Design the pin that joins a trainer's crank arm to the arm it drives. Measure from the crank arm's outer face, outward.

The crank arm is 20 mm thick steel with a 28 mm bore, and the pin is fixed in it for good. The driven arm's hub runs from 36 to 86 mm. It holds two 6005 ball bearings (25 x 47 x 12 mm, 0.6 mm corner), one flush with each end, with a spacer between their inner rings. The inner rings must be clamped from the outer end by an M8 screw and a 4 mm washer.

With a 125 kg user on one pedal, the hub puts 540 N on the pin at its middle, plus a tilting couple of up to 140 N·m in the same sense. The load comes back every turn, in both directions of rotation. The pin works indoors, behind covers. We need 40,000 a year.

Bending decides this part, not shear. At the inner bearing's shoulder the moment is 140 + 540 x 0.025 = 154 N·m, which gives 100 MPa on 25 mm. At the crank arm's face it is 173 N·m, or 80 MPa on 28 mm.

The pin is turned from S355, which also welds well to the crank arm, and blackened. It has three steps: a 28 mm seat, 20 mm long, that fills the arm's bore; a 32 mm collar, 36 mm long, that sets the hub's distance; and the 25 mm journal. The collar bears on the inner ring only. The corner at its foot has a 0.6 mm fillet, the most the bearing's own corner allows. It still concentrates stress, so fatigue there is to be tested.

The journal ends 0.5 mm short of the outer bearing's face, so the washer clamps the rings and not the pin. An M8 hole 24 mm deep takes the screw, and both ends are chamfered.

CAD program (FreeCAD, mm):

```python
"""Crank pin. z runs outward from the trainer's middle plane; the crank arm's outer face is at z = 84."""

import FreeCAD as App
import Part
from FreeCAD import Vector

CRANK_IN = 64
CRANK_OUT = 84
SHORT = 0.5  # an axle ends so far inside what its end screw clamps
PIN_D = 25
PIN_SEAT_D, PIN_COLLAR_D, PIN_FILLET = 28, 32, 0.6  # of the crank pin
HUB_IN = 120
HUB_OUT = 170

TAP_DEPTH = 24  # the M8 hole in the pin's outer end

pin_end = HUB_OUT - SHORT

seat = Part.makeCylinder(PIN_SEAT_D / 2, CRANK_OUT - CRANK_IN, Vector(0, 0, CRANK_IN))
collar = Part.makeCylinder(PIN_COLLAR_D / 2, HUB_IN - CRANK_OUT, Vector(0, 0, CRANK_OUT))
journal = Part.makeCylinder(PIN_D / 2, pin_end - HUB_IN, Vector(0, 0, HUB_IN))
pin = seat.multiFuse([collar, journal]).removeSplitter()

end_edges = [
    e
    for e in pin.Edges
    if isinstance(e.Curve, Part.Circle)
    and (abs(e.Curve.Center.z - CRANK_IN) < 0.01 or abs(e.Curve.Center.z - pin_end) < 0.01)
]
pin = pin.makeChamfer(0.5, end_edges)
pin = pin.cut(Part.makeCylinder(8 / 2, TAP_DEPTH, Vector(0, 0, pin_end - TAP_DEPTH)))

root_edges = [
    e
    for e in pin.Edges
    if isinstance(e.Curve, Part.Circle)
    and abs(e.Curve.Center.z - HUB_IN) < 0.01
    and abs(e.Curve.Radius - PIN_D / 2) < 0.01
]
pin = pin.makeFillet(PIN_FILLET, root_edges)

result = pin
Part.show(result)
```
